The hub carries a 150 mm lifting bar outside a robot's track and passes through the track's loop to reach it. With the hull's side as datum, a 10 mm shaft projects 54 mm and has a 3 mm key from 27.5 to 52.5 mm, standing 1.2 mm proud. An 18 mm lip seal lies flush in the hull round the shaft. The track's pin heads reach out to 53.2 mm, and the bar must swing past them; wheel teeth come within 21 mm of the shaft's axis. The bar is fixed by six M3 screws on a 30 mm circle. Torque reaches 13 N m in either direction. Mud packs in here, and two hubs are needed a year.

Reach sets the length. The hub starts 1 mm off the hull and is 56 mm long, so the bar's inner face lies at 57 mm, 3.8 mm outside the pin heads. It is turned from 6061, with a 26 mm neck and a 38 mm flange that both stay clear of the wheel teeth.

The inner 26 mm is hollowed to 22 mm. Packed with grease, this room covers the seal and keeps mud from its lip. The remaining 27 mm of bore grips the shaft.

At 13 N m the key carries 2.6 kN. Its straight flank is 22 mm long, but the holes of the two set screws are wider than the keyway, and each takes 4 mm of it. On the 1.2 × 14 mm left that is about 155 MPa, within 6061-T6's 276 MPa. Two M5 set screws bear on the key and stop the hub from creeping or rattling when the load reverses. The flange is 6 mm thick and threaded through for the bar's six screws.

The model, in OpenSCAD:

```openscad
// Bar hub.
//
// Origin on the end that faces the hull, 1 mm off the hull's side; z runs outward.
//
// Its set screws bear on the key; its hollow is packed with grease, which keeps mud from the seal.

$fn = 96;
eps = 0.5;

lead = 0.5;  // lead-in chamfer
side_bar_r = 19;
bar_hub_d = 26;
bar_flange_t = 6;
bar_screws = 6;
bar_screw_r = 15;
bar_screw_d = 3;
bar_set_screws = [31, 45];
bar_set_screw_d = 5;
bar_hub_l = 56;
bar_hub_hollow = [22, 26];  // diameter, depth
bar_hub_recess = [23, 3];
bar_bearing_bore = 10;
key_w = 3;
key_way = 1.4;
key_roof = bar_bearing_bore / 2 + key_way;

module keyway(length) {
    translate([0, -key_w / 2, 0])
        cube([key_roof, key_w, length]);
}

module bar_hub_holes() {
    for (k = [0 : bar_screws - 1])
        rotate([0, 0, 30 + 360 * k / bar_screws])
            translate([bar_screw_r, 0, bar_hub_l - bar_flange_t - eps])
                cylinder(d = bar_screw_d, h = bar_flange_t + 2 * eps);

    for (z = bar_set_screws)
        translate([0, 0, z])
            rotate([0, 90, 0])
                cylinder(d = bar_set_screw_d, h = bar_hub_d / 2 + eps);
}

module bar_hub_blank() {
    neck = bar_hub_l - bar_flange_t;
    hub_r = bar_hub_d / 2;
    bore_r = bar_bearing_bore / 2;
    hollow_r = bar_hub_hollow[0] / 2;
    depth = bar_hub_hollow[1];
    recess_r = bar_hub_recess[0] / 2;
    floor_z = bar_hub_l - bar_hub_recess[1];

    rotate_extrude()
        polygon([
            [hollow_r, 0],
            [hub_r - lead, 0],
            [hub_r, lead],
            [hub_r, neck],
            [side_bar_r - lead, neck],
            [side_bar_r, neck + lead],
            [side_bar_r, bar_hub_l - lead],
            [side_bar_r - lead, bar_hub_l],
            [recess_r, bar_hub_l],
            [recess_r, floor_z],
            [bore_r, floor_z],
            [bore_r, depth + lead],
            [bore_r + lead, depth],
            [hollow_r, depth]
        ]);
}

module bar_hub() {
    difference() {
        bar_hub_blank();
        keyway(bar_hub_l);
        bar_hub_holes();
    }
}

bar_hub();
```
